The pads are what actually touches the panel: two per gripper, facing each other, the same piece in both jaws.

Measure from the jaw's seat, a flat 11 mm long and 20.7 wide at the jaw's tip. A groove 7 wide and 2.9 deep runs through its middle and is open at the tip. Up to three 0.61 mm shims lie between seat and pad; two are standard. The shims need a bridge about 1.4 mm wide across the rear end. An M4 screw comes through the middle of the seat and ends 4.7 beyond it. With two shims the gripping face must lie 7.2 from the seat.

The pads press on oily steel or aluminium sheet with 114 to 360 N, and must then hold 59 N sideways in any direction. Marks are acceptable. They wear and get replaced. Plan for 2,400 a year, plus spares.

Holding 59 N with 114 N of grip takes 0.26 on each face, more than smooth steel gives on oily sheet. So the face has teeth that bite. 90 degree grooves, 1 deep at 2.1 pitch, cross at 30 degrees either way and leave points 0.1 across, which hold in every direction. The pattern is shifted by a quarter pitch, so facing pads mesh.

A round hollow 1.9 deep splits the face into two fields. Fewer teeth share the force, and the M4 thread comes out below the points.

The body is 6 high, which with two shims gives the 7.2. A key 6.94 wide and 2.7 high takes the load across the jaw off the screw, and still enters the groove by 0.9 over three shims. It starts 1.5 from the rear to leave the shims their bridge.

It is milled from O1. Only the teeth are hardened, so the thread stays tough, and the seat is ground to height from the points.

The model, in CadQuery:

```python
"""Pad. Its seat is z = 0: two fields of diamond teeth, a hollow between them, a key below."""

import cadquery as cq

LEAD_IN = 0.3
M4 = (4, 0.7, 3.3, 4.5)
JAW_W = 20.7
PAD_L, PAD_H = 11, 6
KEY_W = 7
KEY_H = 2.7
KEY_PLAY = 0.06
KEY_BACK = 1.5  # room for the shims' bridge behind the key
HOLLOW_D, HOLLOW_DEPTH = 12.7, 1.9
TOOTH_PITCH, TOOTH_H, TOOTH_SKEW, TOOTH_ROWS = 2.1, 1, 30, 10  # crossed 90 degree grooves, which leave points 0.1 across
TOOTH_SHIFT = TOOTH_PITCH / 4  # sets the teeth of one pad between those of the other


def grooves(side):
    """One row of parallel 90 degree grooves, skewed to one side."""
    half = TOOTH_PITCH / 2
    bottom = PAD_H - TOOTH_H
    start = side * TOOTH_SHIFT - TOOTH_ROWS * half
    end = start + TOOTH_ROWS * TOOTH_PITCH
    points = []
    for i in range(TOOTH_ROWS):
        a = start + i * TOOTH_PITCH
        points += [(a, bottom + half), (a + half, bottom)]
    points += [(end, bottom + half), (end, PAD_H + TOOTH_H), (start, PAD_H + TOOTH_H)]
    return (
        cq.Workplane("XZ")
        .polyline(points)
        .close()
        .extrude(JAW_W, both=True)
        .rotate((0, 0, 0), (0, 0, 1), side * TOOTH_SKEW)
    )


key = (
    cq.Workplane("XY")
    .center(KEY_BACK / 2, 0)
    .rect(PAD_L - KEY_BACK, KEY_W - KEY_PLAY)
    .extrude(-KEY_H)
)

pad = (
    cq.Workplane("XY")
    .box(PAD_L, JAW_W, PAD_H, centered=(True, True, False))
    .union(key)
    .faces("<Z")
    .edges()
    .chamfer(LEAD_IN)
)

for side in (1, -1):
    pad = pad.cut(grooves(side))

hollow = (
    cq.Workplane("YZ")
    .center(0, PAD_H - HOLLOW_DEPTH + HOLLOW_D / 2)
    .circle(HOLLOW_D / 2)
    .extrude(PAD_L, both=True)
)

pad = (
    pad.cut(hollow)
    .faces("<Z")
    .workplane(origin=(0, 0, -KEY_H))
    .cskHole(M4[0], M4[0] + 2 * LEAD_IN, 90)
)

result = pad
```
